A drone's folding arm turns on this pin, which also squeezes the joint's friction linings.
- Stack along the pin, from the outer face of the first lining: linings and knuckle 20 mm, fork ear 8 mm, washer 1.6 mm, springs 2.3 mm, then an M6 lock nut up to 8 mm high. Bores in knuckle and this ear are 6 mm.
- On the other side, a second ear starts 0.4 mm from the first lining and is 8 mm thick. Its bore is 11 mm, and the pin must press the lining through it.
- The pin must not turn with the arm. The block has a flat face 8 mm from the pin's axis, beside the second ear.
- Loads: 650 N of steady pull from the springs, and 700 N across the pin at peak thrust.
- Outdoors, without grease.
- 180 a year.

The pin has to be a pivot and a draw bolt at once, so it is stepped. A 10.96 mm barrel slides through the wide ear and its shoulder presses the lining. The barrel is 9 mm long, against 8.4 mm to the ear's outer face, so the head stays 0.6 mm clear and the springs' whole pull reaches the linings.

The shank is 5.97 mm for the 6 mm bores. Across it, 700 N over two sections of 28 mm² is 12.5 MPa of shear. Bending counts for far more: 350 N at the middle of each ear, about 9 mm from the middle of its half of the knuckle, makes 3.15 N m, or 150 MPa in a section modulus of 20.9 mm³. The springs' pull adds 23 MPa. That makes about 175 MPa, against a yield strength of at least 190 MPa for annealed 303 stainless steel, so the shank holds but must not be made thinner. The M6 thread covers the last 10.5 mm and ends at least 0.5 mm beyond the nut.

A flat on the 18 mm head lies 7.8 mm from the axis, 0.2 mm off the block's face, so the pin cannot turn and loosen its nut.

It is turned from 303 stainless steel, which cuts cleanly and needs no coating that would wear in the bushes. The flat is milled afterwards.

CAD program (build123d, mm):

```python
"""Hinge pin. Its origin is on the shoulder that presses the lining; the tip has an M6 thread."""

import math
from build123d import *

PIVOT = (8, -26)
PIVOT_D = 6
PIN_D = PIVOT_D - 0.03
PIN_BARREL = (11, 9)  # diameter, length
PIN_HEAD = (18, 2)
PIN_FLAT = PIVOT[0] - 0.2  # lies by the block's face, so that the pin can't turn
PIN_TIP = -40.5
PIN_THREAD = 10.5


def slab(xs, ys, zs, mode=Mode.ADD):
    with Locations((sum(xs) / 2, sum(ys) / 2, sum(zs) / 2)):
        Box(*(abs(b - a) for a, b in (xs, ys, zs)), mode=mode)


def face_of(corners):
    """A face from corners, each one point or the three points of an arc, joined by straight lines."""
    edges = [Edge.make_three_point_arc(*c) for c in corners if len(c) == 3]
    edges += [Edge.make_line(a[-1], b[0]) for a, b in zip(corners, corners[1:] + corners[:1]) if (a[-1] - b[0]).length > 1e-6]
    face = Face(Wire.combine(edges)[0])
    return face if face.normal_at().Z > 0 else -face


def rounded(points):
    """A polygon of (x, y) or (x, y, corner radius)."""
    corners = []
    for before, here, after in zip(points[-1:] + points[:-1], points, points[1:] + points[:1]):
        p, r = Vector(*here[:2]), here[2] if len(here) > 2 else 0
        a, b = (Vector(*before[:2]) - p).normalized(), (Vector(*after[:2]) - p).normalized()
        half = math.acos(max(-1, min(1, a.dot(b)))) / 2
        corners.append([p + a * r / math.tan(half), p + (a + b).normalized() * (r / math.sin(half) - r), p + b * r / math.tan(half)] if r else [p])
    return face_of(corners)


r, barrel, head = PIN_D / 2, PIN_BARREL[0] / 2 - 0.02, PIN_HEAD[0] / 2
neck, top, crest, run_out = PIN_BARREL[1], PIN_BARREL[1] + PIN_HEAD[1], PIVOT_D / 2, PIN_TIP + PIN_THREAD
with BuildPart() as pin:
    with BuildSketch(Plane.XZ):
        add(rounded([(0, PIN_TIP), (crest - 0.6, PIN_TIP), (crest, PIN_TIP + 0.6), (crest, run_out), (r, run_out + 1), (r, 0),
                     (barrel - 0.3, 0), (barrel, 0.3), (barrel, neck), (head, neck), (head, top - 0.5), (head - 0.5, top), (0, top)]))
    revolve()
    slab((-head, -PIN_FLAT), (-head, head), (neck, top), Mode.SUBTRACT)

result = pin.part
```
